The first reduction in a model servo takes the motor down by 9.1:1, from a 9-tooth pinion of module 0.3 with +0.5 profile shift, 13.8 mm from this wheel's axis, which gives 33 mN m at stall. From the wheel's underside, on a steel track, the motor pinion reaches up to 1.2 mm and another gear turns overhead at 1.9 mm; a shaft 7 mm thick passes 16.3 mm from the axis. The wheel drives an 11-tooth pinion of module 0.4 with +0.55 profile shift that is put in from above, with its teeth turned down to 4.9 mm where they enter; 1,500 wheels are made a year, and they run in grease.

9.1 times 9 teeth makes 82, and at module 0.3 that is a 25.2 mm wheel. Its tips pass the neighbouring shaft at 16.3 - 12.6 - 3.5 = 0.2 mm, so there is no room for a coarser tooth at this ratio.

The load is small. 33 mN m on the pinion's 1.35 mm pitch radius is 24 N, or 24 / (1 x 0.3) = 80 MPa before the form factor. A plain disc 1 mm thick is enough, and leaves 0.9 mm below the gear overhead.

I turn and hob it from 16MnCr5 and case harden it against wear. The hole is broached to the shape of the pinion's turned-down teeth, so the flanks carry the torque. Only the 4.9 mm diameter is tight, by 0.01 mm, which holds the pair together without straining the disc. A small lead-in on the upper face guides the pinion.

CAD program (build123d, mm):

```python
"""First wheel."""

import math
from typing import NamedTuple
from build123d import *

class Gear(NamedTuple):
    module: float
    teeth: int
    shift: float
    tip: float  # outside diameter
    thinning: float = 0.02  # of each tooth, for backlash


FIRST_WHEEL = Gear(0.3, 82, 0, 25.2)
FIRST_PINION = Gear(0.4, 11, 0.55, 5.55)
PRESSURE_ANGLE = 20
FIRST_WHEEL_T = 1
FIRST_STUB = (4.9, 4.2, 0.01, 0.2)
UP = (Align.CENTER, Align.CENTER, Align.MIN)


def tooth_gaps(gear):
    """All the gaps of an involute gear. A tooth lies on +x."""
    alpha, pitch = math.radians(PRESSURE_ANGLE), gear.module * gear.teeth / 2
    base, root = pitch * math.cos(alpha), pitch + gear.module * (gear.shift - 1.25)
    width = gear.module * (math.pi / 2 - 2 * gear.shift * math.tan(alpha)) + gear.thinning
    start, end = max(base, root + 0.15 * gear.module), gear.tip / 2 + 0.05 * gear.module

    def flank(r):
        roll = math.acos(base / r)
        turn = width / (2 * pitch) + (math.tan(roll) - roll) - (math.tan(alpha) - alpha)
        return r * math.cos(turn), r * math.sin(turn)

    left = [flank(start + (end - start) * share) for share in (0, 0.15, 0.4, 0.7, 1)]
    right = [(x, -y) for x, y in left]
    with BuildSketch() as gap:
        with BuildLine():
            Spline(left)
            Polyline(left[-1], (end + gear.module, 0), right[-1])
            Spline(right)
            ThreePointArc(right[0], (root, 0), left[0])
        make_face()
    with BuildSketch() as gaps:
        with PolarLocations(0, gear.teeth, 180 / gear.teeth):
            add(gap.sketch)
    return gaps.sketch


def serration(pinion, stub):
    """The hole in a wheel that grips the turned-down teeth of its pinion."""
    with BuildSketch() as hole:
        Circle((stub[0] - stub[2]) / 2)
        add(tooth_gaps(pinion), mode=Mode.SUBTRACT)
        Circle(stub[1] / 2)
    return hole.sketch


def stub_mouth(stub):
    """The diameter at which the lead-in of a wheel's serrated hole begins."""
    return stub[1] + 2 * stub[3]


def half_section(*points):
    """A half section (radius, height) to revolve about z."""
    with BuildSketch(Plane.XZ) as section:
        with BuildLine():
            Polyline(*points, close=True)
        make_face()
    return section.sketch


def countersink(mouth):
    """The room of a 90 degree lead-in that runs along -z from its mouth."""
    with BuildPart() as room:
        revolve(half_section((0, 0), (mouth / 2, 0), (0, -mouth / 2)), Axis.Z)
    return room.part


with BuildPart() as wheel:
    Cylinder(FIRST_WHEEL.tip / 2, FIRST_WHEEL_T, align=UP)
    with Locations((0, 0, FIRST_WHEEL_T)):
        add(countersink(stub_mouth(FIRST_STUB)), mode=Mode.SUBTRACT)
    extrude(serration(FIRST_PINION, FIRST_STUB), amount=FIRST_WHEEL_T, dir=(0, 0, 1), mode=Mode.SUBTRACT)
    extrude(tooth_gaps(FIRST_WHEEL), amount=FIRST_WHEEL_T, dir=(0, 0, 1), mode=Mode.SUBTRACT)

result = wheel.part
```
